- Closes the outer end of a probe and hose port on an ultra-low temperature laboratory freezer. Staff take it off and put it back by hand, sometimes in insulating gloves.
- It screws on to a stainless steel neck. Measured down from the neck's mouth: a 1 mm chamfer, M42 x 1.5 thread to 7.5 mm, an undercut of 39.6 mm diameter to 10.5 mm, then a flange of 68 mm diameter.
- A loose silicone disc, 41.5 mm in diameter and 2 mm thick, seals on the mouth. It needs 0.3 mm of squeeze and must stay in the cap when the cap comes off.
- The port's bore is 25.4 mm. There is no pressure beyond slight suction as the chamber cools.
- Room air up to 30 °C; wiped with mild detergent and 70% ethanol.
- 1200 a year.

The thread decides most of this part. Stainless steel on the stainless neck could gall, so the cap is brass C360, which also cuts cleanly. It is turned from bar, fluted on a mill and chromed to stand the wiping.

- **Depth:** the recess is 10.5 mm deep. With the seal squeezed to 1.7 mm, the cap's rim stops 10.5 - 1.7 = 8.8 mm below the mouth, 1.7 mm short of the flange. The cap therefore always tightens on the seal.
- **Seal groove:** behind the thread, a relief of 43 mm diameter and 3 mm width lets the threading tool run out. It also holds the 41.5 mm disc, which can't drop back through a thread of about 40.4 mm minor diameter.
- **Grip:** the outside is 52 mm across, with twelve flutes 1.5 mm deep for a gloved hand. They leave 3 mm of wall over the relief.
- **Top:** 2.5 mm thick, with a 1 mm chamfer round its edge.

The model, in FreeCAD:

```python
"""Port cap. z runs up from its open rim; with the cap tight, the neck's mouth is at z = 8.8."""

import FreeCAD as App
import Part
from FreeCAD import Vector

PORT_THREAD = 42
RELIEF_W = 3
CAP_D, CAP_H, CAP_TOP, CAP_RELIEF = 52, 13, 2.5, 43
FLUTES, FLUTE_D, FLUTE_R, FLUTE_Z = 12, 6, 27.5, 5

r, ceiling = PORT_THREAD / 2, CAP_H - CAP_TOP

# Outside, with a 1 mm chamfer around the top
body = Part.makeCylinder(CAP_D / 2, CAP_H - 1)
rim = Part.makeCone(CAP_D / 2, CAP_D / 2 - 1, 1, Vector(0, 0, CAP_H - 1))
body = body.fuse(rim).removeSplitter()

# Bore, with the thread relief under the ceiling
bore = Part.makeCylinder(r, ceiling - RELIEF_W)
relief = Part.makeCylinder(CAP_RELIEF / 2, RELIEF_W, Vector(0, 0, ceiling - RELIEF_W))

# Grip flutes, open at the top
flute = Part.makeCylinder(FLUTE_D / 2, CAP_H, Vector(FLUTE_R, 0, FLUTE_Z))
flutes = [flute.rotated(Vector(0, 0, 0), Vector(0, 0, 1), i * 360 / FLUTES) for i in range(FLUTES)]

result = body.cut([bore, relief] + flutes).removeSplitter()
Part.show(result)
```
